A robot touches reference posts with a pointed steel rod, and this part holds the rod upright on a flat bracket.

Datum is the bracket's underside. The bracket is 9 mm thick aluminium with a reamed 12 mm hole right through. The rod is ground to 7.95 mm, stands on the hole's axis, and passes through the bracket to 20 mm below it. Its tip is 119 mm above the datum. A post may push the tip sideways with 10 N, and play must not let the tip wander by more than 0.1 mm to either side.

Fitters must be able to set the rod's height and to change it with a hand key, while the holder itself stays on the bracket for good. At least 40 mm of rod should stay free below the tip, so that one can see past it. Indoor use, handled often. One per robot, 1,500 a year.

To keep the tip steady, the rod needs a long guide. I make the holder 67 mm high with an 8 mm bore all through. The 0.05 mm of play then moves the tip by some 0.06 mm to either side at most, and 52 mm of rod stays free.

An M3 set screw 40 mm up presses the rod to one side and fixes its height. There the body is 18 mm across, so its 5 mm wall hides the whole 4 mm screw. Above and below, it tapers to save bulk and keep the view open.

The foot is 12.04 mm across and is pressed into the 12 mm hole over 8 mm, behind a 1 mm lead-in, up to a small shoulder. At its root, 10 N on the tip gives 1.1 N m, or 8 MPa in a 12 x 8 mm tube, so aluminium is plenty. It is turned from 6061 bar, which needs no coating indoors. The bore is drilled undersize and then reamed to 8 H7, because a drill alone can cut 0.1 mm over size, and the tip would then wander by 0.19 mm to either side. H7 adds at most 0.015 mm to the play, which keeps the tip within 0.09 mm.

The model, in CadQuery:

```python
"""Pointer holder."""

import cadquery as cq

LEAD_IN = 0.5
POINTER_D = 8
BRACKET_THICK = 9
HOLDER_D, HOLDER_NECK, HOLDER_TOP = 18, 12, 67
HOLDER_SCREW = (0, 0, 0.6 * HOLDER_TOP)


def holder_profile():
    bore, neck, belly = POINTER_D / 2, (HOLDER_NECK + 0.04) / 2, HOLDER_D / 2
    spigot = [(bore, 0), (neck - LEAD_IN, 0), (neck, 1), (neck, BRACKET_THICK), (belly - 2, BRACKET_THICK)]
    return [*spigot, (belly, 0.4 * HOLDER_TOP), (belly, 0.75 * HOLDER_TOP), (belly - 2.5, HOLDER_TOP), (bore, HOLDER_TOP)]


holder = cq.Workplane("XZ").polyline(holder_profile()).close().revolve(360, (0, 0, 0), (0, 1, 0))
screw = cq.Workplane("YZ", origin=HOLDER_SCREW).circle(3 / 2).extrude(-HOLDER_D)

result = holder.cut(screw)
```
